Design the rear tray of a six-port cabling box; the rear half hangs on it. Datum: x from the middle, y rearward from the joint with the front half, z up from the mounting surface.

- Front half: an upright wall 112 wide, 43.5 high, joined permanently at y 0.
- Jack noses: six, 14.5 x 16.1, pitch 17.5, lower edges at z 14.3.
- Jack holder: bears upward at z 42.3, M3 countersunk screws at x ±35, y 6.4; its 1.5 thick leg at y 16 needs guiding.
- Clamp shelf: stands at z 1.2, M3 screws from below at x ±35, y 73.
- Cover: inner faces at x ±55.2, y 86.7; sprung bosses, 5.4 across and 1.3 high, catch at y 71.5, z 7.5; tabs hook under the top at x ±42 to ±47.
- Wall screws 3.5, heads 6 to 6.5.
- M4 earth point at x 0, y 48.

Tugs: cables 30 N, plugs 75 N. Dry rooms. 2,000 a year.

Nearly every interface is a hole or a fold, and the tray must carry earth, so I fold it from 1.2 galvanised DX51D. At 2,000 a year it is turret punched and bent, spot welded to the front half while both are bare, then powder coated with the earth contacts masked.

The upright wall has six 15.4 x 18.4 windows, which clear the noses and leave 2.1 webs. Its top turns back as a flange 94 wide and 10 deep: the jack holder screws up against it, and the cover's tabs hook 5 mm under its ends.

Two pairs of lips, 12 long and 2 apart, are bent up from the floor to guide the 1.5 leg. The side rims stand at x ±54.3, 0.9 inside the cover. Each has a 5 mm hole with a 120° mouth, 6.8 across, so the boss drops in 0.4 and can ride out again.

Keyholes of 7 with 4.6 slots take the wall screws. A 4 mm hole takes a clinch stud for earth.

CAD program (FreeCAD, mm):

```python
"""Rear tray."""

import math

import FreeCAD as App
import Part
from FreeCAD import Vector

WIDTH, HALF_LENGTH, HEIGHT = 112, 87.5, 43.5
T, COVER_T, BEND_R = 1.2, 0.8, 1  # the cover is thinner, so that its sides spring under a finger
OUTER_R = BEND_R + T
PLAY = 0.3
SEAM = 0.2
RELIEF_W, RELIEF_PAST = 1.2, 0.6  # reliefs at the ends of bends
CORNER_CUT = OUTER_R + RELIEF_PAST
PORTS, PITCH = 6, 17.5
PORT_X = [(i - (PORTS - 1) / 2) * PITCH for i in range(PORTS)]
SIDE_GAP = 0.9  # the cover's sides pass the rims even where they toe in
RIM_X, RIM_Y, RIM_H = WIDTH / 2 - COVER_T - SIDE_GAP, HALF_LENGTH - T - PLAY, 12.5
LIP_X, FLOOR_X, FLOOR_Y = RIM_X - T - SEAM, RIM_X - CORNER_CUT, RIM_Y - CORNER_CUT
STEP_Y = 36  # the floor is full width up to here, under the cover's sides
FLANGE_W, FLANGE_Y = 94, 10
RIM_R, CORNER_R, SMALL_R = 5, 3, 2
CATCH_Y, CATCH_Z, CATCH_D = 71.5, 7.5, 6.8
CATCH_HOLE, CATCH_CONE = 5, 120  # a punched dimple is too steep to ride out of a plain hole, so the ramp is in the hole's mouth
KEYHOLE_X, KEYHOLE_Y, KEYHOLE_D, KEYHOLE_W, KEYHOLE_RUN = 35, 46.5, 7, 4.6, 7  # for wall screws of 3.5 with heads of 6 to 6.5
WINDOW_W, WINDOW_H, WINDOW_Z = 15.4, 18.4, 23
JIG_D, JIG_Z = 3, 9  # a pin here lines up the two trays for welding
SCREW_X = 35
SCREW_Y = 6.4
HEAD_D = 5.5
SCREW_HOLE = 3.8
GUIDE_Y, GUIDE_L, GUIDE_GAP, GUIDE_H = 16, 12, 2, 3  # two pairs of lips in the rear floor take the frame's leg
EARTH_Y = 48
EARTH_D = 4
SHELF_SCREW_Y = 73
SIDES = (-1, 1)

X, Y, Z = Vector(1, 0, 0), Vector(0, 1, 0), Vector(0, 0, 1)


def strip(origin, across, corner, x_end, y_end):
    """The section of a sheet with one bend, from its outer corner and the ends of its two legs."""
    cx, cy = corner
    sx = 1 if x_end > cx else -1
    sy = 1 if y_end > cy else -1

    def point(x, y):
        return origin + across * x + Z * y

    def bend(radius):
        """The arc from the upright leg to the level one."""
        x, y = cx + sx * OUTER_R, cy + sy * OUTER_R
        d = radius * math.sqrt(0.5)
        return Part.Arc(
            point(x - sx * radius, y), point(x - sx * d, y - sy * d), point(x, y - sy * radius)
        ).toShape()

    def line(a, b):
        return Part.LineSegment(point(*a), point(*b)).toShape()

    return Part.Face(Part.Wire([
        line((x_end, cy), (cx + sx * OUTER_R, cy)),
        bend(OUTER_R),
        line((cx, cy + sy * OUTER_R), (cx, y_end)),
        line((cx, y_end), (cx + sx * T, y_end)),
        line((cx + sx * T, y_end), (cx + sx * T, cy + sy * OUTER_R)),
        bend(BEND_R),
        line((cx + sx * OUTER_R, cy + sy * T), (x_end, cy + sy * T)),
        line((x_end, cy + sy * T), (x_end, cy)),
    ]))


def block(x, y, z):
    """A box between two values along each axis."""
    size = [abs(b - a) for a, b in (x, y, z)]
    return Part.makeBox(*size, Vector(min(x), min(y), min(z)))


def edges_at(shape, middles):
    """The edges that have their middles at the given points."""
    return [e for e in shape.Edges if any((e.CenterOfMass - m).Length < 1e-4 for m in middles)]


def countersunk(point, direction, hole_d, head_d, angle):
    """The cutter for a countersunk hole through the sheet."""
    depth = (head_d - hole_d) / 2 / math.tan(math.radians(angle / 2))
    hole = Part.makeCylinder(hole_d / 2, T, point, direction)
    return hole.fuse(Part.makeCone(head_d / 2, hole_d / 2, depth, point, direction))


# floor and port wall
root = HEIGHT - CORNER_CUT
notch_x = FLANGE_W / 2 + RELIEF_W
tray = strip(X * (-WIDTH / 2), Y, (0, 0), STEP_Y, HEIGHT).extrude(X * WIDTH)
corners = [Vector(s * WIDTH / 2, T / 2, HEIGHT) for s in SIDES]
tray = tray.makeFillet(SMALL_R, edges_at(tray, corners))
tray = tray.cut(block((-notch_x, notch_x), (0, 2 * T), (root, HEIGHT)))

# top flange
flange = strip(X * (-FLANGE_W / 2), Y, (0, HEIGHT), FLANGE_Y, root).extrude(X * FLANGE_W)
corners = [Vector(s * FLANGE_W / 2, FLANGE_Y, HEIGHT - T / 2) for s in SIDES]
flange = flange.makeFillet(CORNER_R, edges_at(flange, corners))
tray = tray.fuse(flange)

# end lip and side flanges
lip = strip(X * -FLOOR_X, Y, (RIM_Y, 0), STEP_Y, RIM_H).extrude(X * (2 * FLOOR_X))
lip = lip.fuse(block((-LIP_X, LIP_X), (RIM_Y - T, RIM_Y), (OUTER_R, RIM_H)))
side_y = STEP_Y + RELIEF_W
side = strip(Y * side_y, X, (RIM_X, 0), FLOOR_X, RIM_H).extrude(Y * (FLOOR_Y - side_y))
side = side.makeFillet(RIM_R, edges_at(side, [Vector(RIM_X - T / 2, side_y, RIM_H)]))
side = side.fuse(block((RIM_X - T, RIM_X), (CATCH_Y, RIM_Y), (OUTER_R, RIM_H)))
tray = tray.fuse(lip).fuse(side).fuse(side.mirror(Vector(0, 0, 0), X))
tray = tray.removeSplitter()

# seats for the cover's dimples and the shelf's screws, port windows, keyholes
for s in SIDES:
    catch = Vector(s * RIM_X, CATCH_Y, CATCH_Z)
    shelf_screw = Vector(s * SCREW_X, SHELF_SCREW_Y, 0)
    tray = tray.cut(countersunk(catch, X * -s, CATCH_HOLE, CATCH_D, CATCH_CONE))
    tray = tray.cut(countersunk(shelf_screw, Z, SCREW_HOLE, HEAD_D, 90))

for x in PORT_X:
    tray = tray.cut(block(
        (x - WINDOW_W / 2, x + WINDOW_W / 2),
        (0, T),
        (WINDOW_Z - WINDOW_H / 2, WINDOW_Z + WINDOW_H / 2),
    ))
tray = tray.cut(Part.makeCylinder(JIG_D / 2, T, Vector(0, 0, JIG_Z), Y))

for s in SIDES:
    x, r, end_y = s * KEYHOLE_X, KEYHOLE_W / 2, KEYHOLE_Y - KEYHOLE_RUN
    tray = tray.cut(Part.makeCylinder(KEYHOLE_D / 2, T, Vector(x, KEYHOLE_Y, 0)))
    left, right = Vector(x - r, end_y, 0), Vector(x + r, end_y, 0)
    end = Part.Arc(left, Vector(x, end_y - r, 0), right).toShape()
    rest = Part.makePolygon([right, right + Y * KEYHOLE_RUN, left + Y * KEYHOLE_RUN, left])
    tray = tray.cut(Part.Face(Part.Wire([end] + rest.Edges)).extrude(Z * T))

for s in SIDES:
    tray = tray.cut(countersunk(Vector(s * SCREW_X, SCREW_Y, HEIGHT), Z * -1, SCREW_HOLE, HEAD_D, 90))
tray = tray.cut(Part.makeCylinder(EARTH_D / 2, T, Vector(0, EARTH_Y, 0)))

# guides for the frame's leg: each lip is bent up from an opening in the floor
for x in (-SCREW_X, SCREW_X):
    for s in SIDES:
        ends, face = (x - GUIDE_L / 2, x + GUIDE_L / 2), GUIDE_Y + s * GUIDE_GAP / 2
        tray = tray.cut(block(ends, (face, face + s * (T + GUIDE_H)), (0, T)))
        tray = tray.fuse(block(ends, (face, face + s * T), (0, T + GUIDE_H)))

result = tray.removeSplitter()
Part.show(result)
```
